We need an elastic end stop for the piston of a 20 mm air cylinder, one at each end, so 10,000 a year. It sits on the nose of an end plug. From the plug's face, the nose is a 14 mm neck for 1.3 mm, then a 14.8 mm bead that ends at 2.2 mm. The ring has to stay on by itself.

The piston should come to rest 3 mm from the plug's face and must never reach the metal nose. Its flat rear end is 18 mm across. Each stop brings 0.2 J while the air goes on pushing with up to 314 N. When the stroke reverses, air arriving from outside the ring must get at the whole piston face at once. The air is dry and the seals are greased.

Only 0.8 mm lies between the ring's face and the metal nose, so the material must be stiff as well as elastic. I use polyurethane of 98 Shore A, injection moulded.

The ring is 18 mm outside and 3 mm high. Its foot, 1.2 mm long, has a 14 mm bore that stretches by 6% over the bead and closes on the neck. Above the foot the bore opens to 15 mm and clears the bead.

At a squeeze of 0.6 mm the air adds 314 N x 0.6 mm = 0.19 J to the 0.2 J, which puts the peak near 1.3 kN and leaves 0.2 mm in hand. The squeeze is an estimate and needs a test. Four notches, 2 mm wide and 0.6 mm deep, cross the face so that air gets under the resting piston. The gate sits at the foot between two notches, away from the struck face.

CAD program (build123d, mm):

```python
"""Cushion. Polyurethane of 98 Shore A: the rated end impact at 10 bar squeezes it by 0.6, and it stands 0.8 proud of the cap's nose."""

from build123d import *

CAP_NECK_D = 14
CUSHION_D, CUSHION_L = 18, 3
CUSHION_MOUTH_D, CUSHION_FOOT_L = 15, 1.2
NOTCHES, NOTCH_W, NOTCH_DEPTH = 4, 2, 0.6  # let air in between the cushion and the piston


def half_section(*corners):
    """The half section of a round piece about z, from (diameter, z) corners."""
    with BuildSketch(Plane.XZ) as section:
        with BuildLine():
            Polyline(*[(d / 2, z) for d, z in dict.fromkeys(corners)], close=True)
        make_face()
    return section.sketch


with BuildPart() as cushion:
    revolve(half_section((CAP_NECK_D, 0), (CUSHION_D, 0), (CUSHION_D, CUSHION_L), (CUSHION_MOUTH_D, CUSHION_L),
                         (CUSHION_MOUTH_D, CUSHION_FOOT_L), (CAP_NECK_D, CUSHION_FOOT_L)), Axis.Z)
    with BuildSketch(Plane.XY.offset(CUSHION_L)):
        with PolarLocations(CUSHION_D / 2, NOTCHES, start_angle=45):
            Rectangle(CUSHION_D / 2, NOTCH_W)
    extrude(amount=-NOTCH_DEPTH, mode=Mode.SUBTRACT)

result = cushion.part
```
